- Middle section of a robot's wrist: holds the roll motor and the rear bearing of the hand's hub.
- Datum: hub axis, z = 0 at the rear face, y toward the motor.
- Behind: a bracket, with two 4 mm dowels at (37, ±20) and an encoder head 5 mm high at (0, -22). In front, at z = 44.5: a gear case with the hub's front bearing, dowels at (35, ±21). Both span x = -31 to 49 and y = ±31, with a round over the motor.
- Four M4 screws run through all three at (±25, ±25).
- Bearing: 35 x 47 x 7 mm, z = 12 to 19, put in from the front. Behind it turn a 42 mm nut and, at z = 3 to 4.5, a 44 mm magnet ring.
- Gearhead: 32 mm across, axis at y = 42, front face at z = 40.5; 18 mm pilot, four M3 holes on a 26 mm circle. Gears turn 1.5 mm ahead of the front face.
- Loads: 1,100 N on the bearing; 8 N m from the gearhead.
- 40 a year, outdoors.

The gearhead's pilot and the hub's two bearings set the gears' distance. The front bearing, right beside the gears, counts most, and the front dowels place it. So the rear bearing's seat, the pilot's hole and the front dowel holes are cut in one block of aluminium 6061-T6, in one set-up from the front. All the work can be reached from the front and the rear, so two set-ups on the mill are enough.

From the front, a 48.5 mm bore lets the bearing pass to its seat. It rests on a shoulder with a 45 mm hole, wide enough for the nut and, with 0.5 mm all round, for the magnet ring. At 1,100 N the seat sees only 3 MPa.

The gearhead slides in from behind, up to a 4 mm wall. Its screws are countersunk there, because ordinary heads would touch the gears. With the axes 42 mm apart, the web between the two bores is 1.5 mm at its thinnest; the outer walls carry the load.

A pocket 6 mm deep clears the encoder head. Another, beside the hub, takes out about 50 g, which counts at the end of an arm. Tumbling breaks the outer edges for the hands.

CAD program (FreeCAD, mm):

```python
"""Roll housing. Here z counts from the wrist's axis: the rear face, the brief's z = 0, is at z = 44.5, and the front face at z = 89."""

import math
import FreeCAD as App
import Part
from FreeCAD import Vector

PRESS = 0.02
LEAD_IN = 0.5
CLEAR = {2.5: 2.9, 3: 3.4, 4: 4.5, 5: 5.5, 6: 6.6, 8: 9, 10: 11}
END_GAP = 0.5
MAGNET_T = 1.5
AIR_GAP = 0.5
READ_HEAD = (12, 16, 2.5)
HAND_X = (-31, 49)
HAND_HALF = 31
CAN_R = 18
ROLL_Z = 44.5
CASE_Z = 89
ROLL_GEARHEAD = 32
ROLL_PILOT = 18
ROLL_TEETH = 54
PINION_TEETH = 30
ROLL_MODULE = 1
CAN_Y = ROLL_MODULE * (ROLL_TEETH + PINION_TEETH) / 2
ROLL_REAR = (35, 47, 7)
ROLL_NUT = (42, 7, 1)
ROLL_RING_Z = ROLL_Z + READ_HEAD[2] + AIR_GAP + MAGNET_T
ROLL_REAR_Z = ROLL_RING_Z + END_GAP + ROLL_NUT[1]
ROLL_SCREWS = [(x, y) for x in (-25, 25) for y in (-25, 25)]
ROLL_DOWELS = [(35, -21), (35, 21)]
BRACKET_DOWELS = [(37, -20), (37, 20)]
ROLL_MOTOR_CIRCLE = 26
UP = Vector(0, 0, 1)
DOWN = Vector(0, 0, -1)


def polar(r, angle):
    return r * math.cos(math.radians(angle)), r * math.sin(math.radians(angle))


def outline(*corners):
    """A face through corners (x, y, r); the third number rounds that corner."""
    points, ends = [Vector(x, y, 0) for x, y, r in corners], []
    for k, (corner, p) in enumerate(zip(corners, points)):
        a = (points[k - 1] - p).normalize()
        b = (points[(k + 1) % len(points)] - p).normalize()
        r, half = corner[2], a.getAngle(b) / 2
        middle = p + (a + b).normalize() * (r / math.sin(half) - r)
        ends.append((p + a * (r / math.tan(half)), middle, p + b * (r / math.tan(half))))
    return closed(ends)


def closed(arcs):
    """The face inside arcs (start, middle, end) and the lines between them."""
    edges = []
    for arc, after in zip(arcs, arcs[1:] + arcs[:1]):
        edges.append(Part.Arc(*arc).toShape())
        if (after[0] - arc[2]).Length > 1e-5:
            edges.append(Part.LineSegment(arc[2], after[0]).toShape())
    return Part.Face(Part.Wire(edges))


def rect(x0, x1, y0, y1, r):
    return outline((x0, y0, r), (x1, y0, r), (x1, y1, r), (x0, y1, r))


def prism(face, z0, z1):
    """Extrudes a face from z0 to z1."""
    return face.translated(Vector(0, 0, z0)).extrude(Vector(0, 0, z1 - z0))


def bored(*steps, start):
    """A stepped bore down from z = start: (diameter, z of its floor) for each step, with a lead-in at the mouth."""
    r = steps[0][0] / 2
    lead_in = Part.makeCone(r, r + LEAD_IN, LEAD_IN, Vector(0, 0, start - LEAD_IN))
    tools, z = [], start
    for d, floor in steps:
        tools.append(Part.makeCylinder(d / 2, z - floor, Vector(0, 0, floor)))
        z = floor
    return tools + [lead_in]


def circle_of(d, angles):
    return [polar(d / 2, a) for a in angles]


def drilled(points, z, d, depth, out=UP):
    """Holes with their mouths at z, which look out along the way given."""
    return [Part.makeCylinder(d / 2, depth, Vector(x, y, z), out * -1) for x, y in points]


def countersunk(points, z, m, grip):
    """For ISO 10642 heads."""
    heads = [Part.makeCone(m / 2, 1.12 * m, 0.62 * m, Vector(x, y, z - 0.62 * m)) for x, y in points]
    return drilled(points, z, CLEAR[m], grip) + heads


def about(at, points):
    return [(at[0] + x, at[1] + y) for x, y in points]


def hand_outline(top_r):
    (x0, x1), h = HAND_X, HAND_HALF
    top = CAN_Y + top_r
    # the inside corners are rounded for the cutter
    return outline(
        (x0, -h, 4), (x1, -h, 20), (x1, h, 20), (top_r, h, 5.5),
        (top_r, top, top_r), (-top_r, top, top_r), (-top_r, h, 5.5), (x0, h, 4),
    )


ROLL_MOTOR_HOLES = about((0, CAN_Y), circle_of(ROLL_MOTOR_CIRCLE, range(45, 360, 90)))


def make_roll_housing():
    housing = prism(hand_outline(CAN_R), ROLL_Z, CASE_Z).removeSplitter()
    seat_z = ROLL_REAR_Z + ROLL_REAR[2] + 2
    tools = bored((ROLL_REAR[1] + 1.5, seat_z), start=CASE_Z)
    tools += bored((ROLL_REAR[1] - PRESS, ROLL_REAR_Z), (ROLL_REAR[1] - 2, ROLL_Z), start=seat_z)
    tools.append(Part.makeCylinder((ROLL_GEARHEAD + 0.5) / 2, CASE_Z - 4 - ROLL_Z, Vector(0, CAN_Y, ROLL_Z)))
    tools.append(prism(rect(-11, 11, 2 - HAND_HALF, -10, 5.5), ROLL_Z, ROLL_Z + 6))
    tools.append(prism(rect(28, 45, -15, 15, 6), ROLL_Z, CASE_Z - 8))
    tools += drilled([(0, CAN_Y)], CASE_Z, ROLL_PILOT, 4)
    tools += countersunk(ROLL_MOTOR_HOLES, CASE_Z, 3, 4)
    tools += drilled(ROLL_SCREWS, CASE_Z, CLEAR[4], CASE_Z - ROLL_Z)
    tools += drilled(ROLL_DOWELS, CASE_Z, 4, 6)
    tools += drilled(BRACKET_DOWELS, ROLL_Z, 4, 6, DOWN)
    for tool in tools:
        housing = housing.cut(tool)
    return housing.removeSplitter()


result = make_roll_housing()
Part.show(result)
```
